- Supports a robot's radio unit, which hangs out behind its deck.
- Datum: middle of the deck's rear edge, on the underside; x right, y forward.
- Deck: flat underside with three M8 threads at x 25, 90 and 140, y 8.
- Radio box: flat sole level with the deck's underside, x 10 to 155, reaching back to y -135 with its lid. Four M8 threads at x 40 and 125, y -35 and -100.
- Load: 10 kg with the camera mast, centred 70 mm behind the edge; shocks of 10 g on stairs.
- Outdoors, washed down.
- Sixty robots a year, one shelf each.

Both faces lie in one plane, so a flat plate joins them with no bend: 6061-T6, laser-cut and painted, 145 x 195 mm.

The deck's screws stand in a single row, so the plate runs 52 mm further forward. When the radio pushes down, that part bears up against the deck as a heel. At 10 g the load is 981 N, and the three screws together pull 981 x 130 / 52 = 2.5 kN, which is little for M8.

The plate bends most along that row, where the three holes leave 118 mm: 981 N x 78 mm = 77 Nm, or 61 MPa at 8 mm thick. At 4 mm it would be four times that, close to the yield. The seven holes are 9 mm, and the corners are rounded to 8 mm.

The model, in FreeCAD:

```python
"""Radio shelf. The origin lies 680 mm ahead of the deck's rear edge; z = 0 is the plate's underside, and its top, at z = 8, meets deck and radio box."""

import FreeCAD as App
import Part
from FreeCAD import Vector

CLEAR = {3: 3.4, 4: 4.5, 5: 5.5, 6: 6.6, 8: 9, 10: 11, 12: 13.5}


def grid(xs, ys):
    return [(x, y) for x in xs for y in ys]


DECK_REAR = -680
RADIO_BOX = (10, 155, -815)
SHELF_SCREWS = grid((40, 125), (-780, -715)), grid((25, 90, 140), (-672,))


def holes(points, d, z0, z1):
    return [Part.makeCylinder(d / 2, z1 - z0, Vector(x, y, z0)) for x, y in points]


x0, x1, y0 = RADIO_BOX
y1 = DECK_REAR + 60
plate = Part.makeBox(x1 - x0, y1 - y0, 8, Vector(x0, y0, 0))
plate = plate.makeFillet(8, [e for e in plate.Edges if e.BoundBox.ZLength > 1])

result = plate.cut(holes(SHELF_SCREWS[0] + SHELF_SCREWS[1], CLEAR[8], 0, 8))
Part.show(result)
```
